Beside a robot's forearm a 70 mm hose runs through a bought holder, which this part hangs from the side of a rail. Take the holder's middle as the datum, with up as positive. The rail's flat side is 25 mm high with its mid-line 46.5 mm above the datum; a groove 8 mm wide and 3 mm deep runs along that line, with two M8 threads in it, 30 mm to each side. The holder's foot is 36 mm wide and 12 mm thick, and takes M8 screws 70 mm above and 70 mm below the datum; the hose's middle stands 62 mm off the mounting face and may tug with 300 N in any direction. No spanner fits behind, where the forearm's casting passes close by. Yearly number: 1,500.

Rail and holder share one vertical plane, so a flat plate joins them without a bend. It is a T: 88 mm wide where the two rail screws sit, and 36 mm wide below, like the holder's foot.

Since no spanner fits behind, the holder's two holes are tapped in the plate itself. That sets the thickness at 8 mm, one diameter of M8 thread. The rail's two holes are plain, 9 mm.

A tug up or down puts 300 N x 62 mm on the narrow leg, which gives 18,600 / (36 x 8² / 6) = 48 MPa; a tug along the rail twists the leg about as hard. Mild steel S235 is ample, and costs little.

The plate runs on to 82 mm above the datum, past the rail's top, to carry the upper holder screw at 70 mm. Sloping shoulders lead from the wide part into the leg. A laser cuts outline and holes; two are tapped, and the plate is coated.

CAD program (CadQuery, mm):

```python
"""Side plate: from the holder's middle x runs along the rail and y up; z runs from the rail's face toward the holder."""

import cadquery as cq

CLEAR = {4: 4.5, 5: 5.5, 6: 6.6, 8: 9, 10: 11, 12: 13.5, 16: 17.5}  # ISO 273 medium
HOLDER_SPAN = 140
ARM_PADS = [(-168, 175), (236, 160)]  # x and height of the pads for the dress pack
RAIL = (90, 25)
RAIL_Z = ARM_PADS[0][1]
SIDE_HOLDER = (430, 141)
SIDE_PLATE, SIDE_PLATE_THICKNESS = [(-44, 34), (-18, 22), (-18, -80), (18, -80), (18, 22), (44, 34), (44, 82), (-44, 82)], 8
SIDE_PLATE_SCREWS = [(u, RAIL_Z + RAIL[1] / 2 - SIDE_HOLDER[1]) for u in (-30, 30)]

result = (
    cq.Workplane("XY")
    .polyline(SIDE_PLATE)
    .close()
    .extrude(SIDE_PLATE_THICKNESS)
    .edges("|Z exc (<X or >X)")
    .fillet(10)
    .edges("|Z and (<X or >X)")
    .fillet(6)
    .faces(">Z")
    .workplane(origin=(0, 0, 0))
    .pushPoints(SIDE_PLATE_SCREWS)
    .hole(CLEAR[8])
    .faces(">Z")
    .workplane(origin=(0, 0, 0))
    .pushPoints([(0, -HOLDER_SPAN / 2), (0, HOLDER_SPAN / 2)])
    .hole(8)  # tapped M8
)
```
